Under a padded stool seat, the bare wood of the base has to be hidden. The part lies on the board's flat underside, which is 327 mm across before the edge rounds away. The side cover's hem comes over that edge, lies on top of this part and ends on a 302 mm circle; staples go through the hem on a 311 mm circle. A metal bracket is clamped on top by four M5 screws at a radius of 110 mm from the centre, 90 degrees apart. It gets scuffed by stands in a hardware bag and wiped with a damp cloth. Make 20,000 a year, as cheaply as possible.

I use a coated cloth 0.5 mm thick: it wipes clean, and it is thin enough not to make a soft layer under the clamped bracket.

The disc is 324 mm across. That keeps its edge 1.5 mm inside the start of the board's rounding, so it lies flat, and puts 11 mm of it under the hem all round. The staples pass 6.5 mm inside its edge and hold it as well as the hem, so the glue only has to keep it in place until the stapling, and no raw edge shows.

Four 6.5 mm holes clear the M5 screws with 0.75 mm a side, which allows for the cloth being laid by hand. Outline and holes are cut in one stroke of a steel-rule die.

The part in CadQuery (millimetres):

```python
"""Bottom cover."""

import cadquery as cq

LINING = 0.5
LINING_D = 324
TNUT_D = 6.5
BRACKET_TURN = -45
SCREW_R = 110

result = (
    cq.Workplane("XY")
    .circle(LINING_D / 2)
    .extrude(LINING)
    .faces(">Z")
    .workplane(origin=(0, 0, LINING))
    .polarArray(SCREW_R, BRACKET_TURN, 360, 4)
    .hole(TNUT_D)
)
```
